Pole piece for the outer half of a magnetic coupling that pulls a carriage along a closed tube.

- Five of these alternate with four ring magnets, each 36.8 mm outside, 28 mm inside and 5 mm thick, like poles facing.
- The whole stack has to fit in 36 mm of length.
- It lies in an aluminium sleeve of 37 mm bore, which should centre it closely.
- Inside runs a stainless tube, 26.4 mm across. Play lets the yoke shift sideways by 0.1 mm when new, and wear adds 0.4 mm; it must never touch the tube.
- The brittle magnets must be further from the tube than the yoke.
- Ten thousand a year.

The job is to gather flux from two magnet faces and bring it to the tube, so soft DC01 steel does it. At 10,000 a year a flat ring belongs in a press: stamped, ground flat and plated.

The bore is 27.6 mm, which leaves 0.6 mm to the tube. Play and wear take up 0.5 mm of that. Going wider would only weaken the pull. The magnets' own bore is 28 mm, so the yoke stands 0.2 mm further in and shields them.

Thickness is 2.8 mm. Five yokes and four magnets then make 5 x 2.8 + 4 x 5 = 34 mm, inside the 36 mm allowed.

A stamped rim isn't true enough to centre the ring, and any offset eats the clearance. I grind the rim true to the bore, at 36.95 mm, a row at a time on a mandrel. Radial play in the sleeve is then 0.025 mm.

The part in CadQuery (millimetres):

```python
"""Outer yoke."""

import cadquery as cq

TUBE_D = 26.4
YOKE_T = 2.8
YOKE_GAP = 0.6  # to the tube; the magnets' side pull takes up 0.1 of play in each stack, and 0.5 is left to wear
SLEEVE_BORE = 37
OUTER_D, OUTER_YOKE_BORE = SLEEVE_BORE - 0.05, TUBE_D + 2 * YOKE_GAP

result = (
    cq.Workplane("XY")
    .circle(OUTER_D / 2)
    .circle(OUTER_YOKE_BORE / 2)
    .extrude(YOKE_T)
)
```
